- Job: holds the servo that turns a desk robot arm, above the base.
- Origin on the servo's shaft, which points up; x to the rear.
- The servo hangs below. Its case is 22.8 x 12.2 mm, centred at x = -5.3, and its ears bear on this part's underside.
- A clamp plate below the ears is drawn up by two M3 screws at (-5.3, ±9.4), which end in this part.
- Four M3 post screws come up from the base at x, y = ±23.5 and end here too; a nut on each can't be reached once the arm is on.
- The turret turns 5.6 mm above the underside.
- Loads: 0.18 N m of servo torque and 0.14 N m of tipping.
- 1,000 a year, for indoor use.

Six screws end in this piece and there is little room for nuts above it, so the plate itself is the nut. In 3 mm acrylic, each tapped M3 hole has six turns of thread. The tipping moment loads a pair of posts with only 0.14 / 0.047 = 3 N. The 3 mm sheet also leaves 2.6 mm under the turning turret.

The servo's case passes through a window of 23 x 12.4 mm, 0.2 mm longer and wider than the case. The window keys the case against its own torque if the clamp should slip.

The outline is a 54.5 mm square with 3 mm corners, which leaves 2.25 mm of material outside each post thread. Laser cutting makes outline and window in one pass; the six threads are drilled and tapped afterwards.

CAD program (OpenSCAD, mm):

```openscad
// Platform.

$fn = 96;

T = 3; // black extruded acrylic
TAPPED = 3;
CORNER_R = 3;
SERVO_L = 22.8;
SERVO_W = 12.2;
SERVO_NOSE = 6.1; // shaft to the lead's end of the case
SERVO_MID = SERVO_NOSE - SERVO_L / 2;
WINDOW = [SERVO_L + 0.2, SERVO_W + 0.2]; // keys the case against its own torque
COLLAR_SCREWS = [for (side = [-1, 1]) [SERVO_MID, side * 9.4]];
POST_PITCH = 47;
POSTS = [for (x = [-1, 1], y = [-1, 1]) [x * POST_PITCH / 2, y * POST_PITCH / 2]];
PLATFORM_W = 54.5;

module holes(d, places) {
    for (p = places)
        translate(p)
            circle(d = d);
}

module servo_window(screw_hole) {
    translate([SERVO_MID, 0])
        square(WINDOW, center = true);
    holes(screw_hole, COLLAR_SCREWS);
}

module platform() {
    linear_extrude(T)
        difference() {
            offset(r = CORNER_R)
                square(PLATFORM_W - 2 * CORNER_R, center = true);
            servo_window(TAPPED);
            holes(TAPPED, POSTS);
        }
}

platform();
```
